Design the keys for an instrument's front panel: 18 single keys and one wide start key, worked with gloves and wiped with disinfectant. 400 a year.

Datum: the keypad's middle, on a front curved to radius 820 mm about a level axis; depths are from the flat plane that touches it there. Columns lie at x ±7.4 and ±22.2, five rows from 8.3 to 67.5 mm below, 14.8 apart. The start key replaces the two at bottom left.

The cover has a curved seat, 62.1 x 76.9 mm, 1.5 mm below its surface, with a 12 mm hole behind each key, drawn out behind the wide one. A 0.3 mm film is bonded over the seat, its face 0.15 mm below the surface. Its openings are 12.9 mm square, 27.7 wide for start. The switches' tops lie on one flat plane, 6.5 mm deep. A press should take under 4 N.

One moulded EPDM mat makes all 19 keys and closes the panel once the film is bonded round each of them. EPDM stands up to water-based disinfectants. Common film adhesives hold poorly on it, though, so the mat's front must be cleaned and primed for the adhesive before the film goes on.

The mat is 1.05 mm thick and fills the seat. The keys are 12.5 mm square, 0.2 mm clear of the film all round, and stand 0.6 mm above it, so a gloved finger finds them.

A solid key would be stiff, so each is hollowed from behind to a web of 1.15 mm over the cover's hole. A 5 mm stem in the middle reaches to 0.2 mm from the switch. I estimate 2.6 N after 0.55 mm; a sample has to confirm it.

The switches lie flat behind a curved front, which falls back 2.8 mm at the bottom row. The stems therefore all end on one plane and get shorter downward. The start key has a long stem, so it works when pressed off centre.

The mould parts along the mat's curved back.

The model, in CadQuery:

```python
"""Key mat. The keypad's middle lies at x = 68, y = 0, z = 0; y runs up the panel, and z out of it."""

from math import asin, degrees
import cadquery as cq

FRONT_R = 820
PAD_X = 68
PAD_SINK = 0.5
FILM_T = 0.3
FILM_GLUE = 0.05
KEY, KEY_R, KEY_RISE, KEY_PITCH, KEY_TOP = 12.5, 3, 0.6, 14.8, -8.3
KEY_HOLLOW, KEY_WEB, STEM_D, STEM_GAP, INLAY_T, INLAY_LAP = 12, 1.15, 5, 0.2, 1, 2.5  # the mat lies under the film
KEY_GRID = [(PAD_X + (i - 1.5) * KEY_PITCH, KEY_TOP - j * KEY_PITCH) for j in range(5) for i in range(4)]
START_KEY = (PAD_X - KEY_PITCH, KEY_TOP - 4 * KEY_PITCH)  # twice as wide as the others
SMALL_KEYS = KEY_GRID[:16] + KEY_GRID[18:]
KEY_SIZES = ((SMALL_KEYS, KEY), ([START_KEY], KEY + KEY_PITCH))
PANEL_BOARD_DEPTH = 16
SWITCH_H = 9.5
DOWN = (0, 0, -1)
RIGHT = (1, 0, 0)

KEYPAD_DRUM = cq.Plane(origin=(-100, 0, -FRONT_R), xDir=DOWN, normal=RIGHT)


def pad_drum(depth):
    """All that lies deeper than this behind the front."""
    return cq.Workplane(KEYPAD_DRUM).circle(FRONT_R - depth).extrude(300)


def pillow(wide):
    return (
        cq.Workplane("XY", origin=(0, 0, -0.5))
        .rect(wide, KEY)
        .extrude(0.5 + FILM_T + KEY_RISE)
        .edges("|Z")
        .fillet(KEY_R)
        .faces(">Z")
        .edges()
        .fillet(KEY_RISE)
    )


def key_hollow(wide):
    hollow = cq.Workplane("XY", origin=(0, 0, -0.5))
    if wide > KEY:
        hollow = hollow.slot2D(wide - KEY + KEY_HOLLOW, KEY_HOLLOW)
    else:
        hollow = hollow.circle(KEY_HOLLOW / 2)
    return (
        hollow.extrude(0.5 + INLAY_T + FILM_GLUE + FILM_T + KEY_RISE - KEY_WEB)
        .faces(">Z")
        .edges()
        .chamfer(KEY_RISE)
    )


def pillowed(depth, shape):
    """All that lies deeper than this behind the front, with a raised shape for each key."""
    form = pad_drum(depth)
    for keys, wide in KEY_SIZES:
        raised = shape(wide).val()
        for x, up in keys:
            tilt = cq.Location((x, 0, -FRONT_R), (1, 0, 0), -degrees(asin(up / FRONT_R)))
            seat = tilt * cq.Location((0, 0, FRONT_R - depth))
            form = form.union(cq.Workplane(obj=raised.moved(seat)))
    return form


def behind_mat():
    """Each key is hollowed to a thin web, so that it switches after 0.55 mm, at about 2.6 N."""
    return pillowed(PAD_SINK + INLAY_T, key_hollow)


mat = (
    cq.Workplane("XY", origin=(PAD_X, KEY_TOP - 2 * KEY_PITCH, 2))
    .rect(3 * KEY_PITCH + KEY + 2 * INLAY_LAP, 4 * KEY_PITCH + KEY + 2 * INLAY_LAP)
    .extrude(-10)
    .edges("|Z")
    .fillet(KEY_R)
    .intersect(pillowed(PAD_SINK - FILM_GLUE, pillow))
    .cut(behind_mat())
)

# a round behind each key, drawn out behind the wide one
stems = (
    cq.Workplane("XY", origin=(0, 0, SWITCH_H + STEM_GAP - PANEL_BOARD_DEPTH))
    .pushPoints(SMALL_KEYS)
    .circle(STEM_D / 2)
    .pushPoints([START_KEY])
    .slot2D(KEY_PITCH + STEM_D, STEM_D)
    .extrude(PANEL_BOARD_DEPTH)
    .intersect(pad_drum(PAD_SINK))
)

result = mat.union(stems)
```
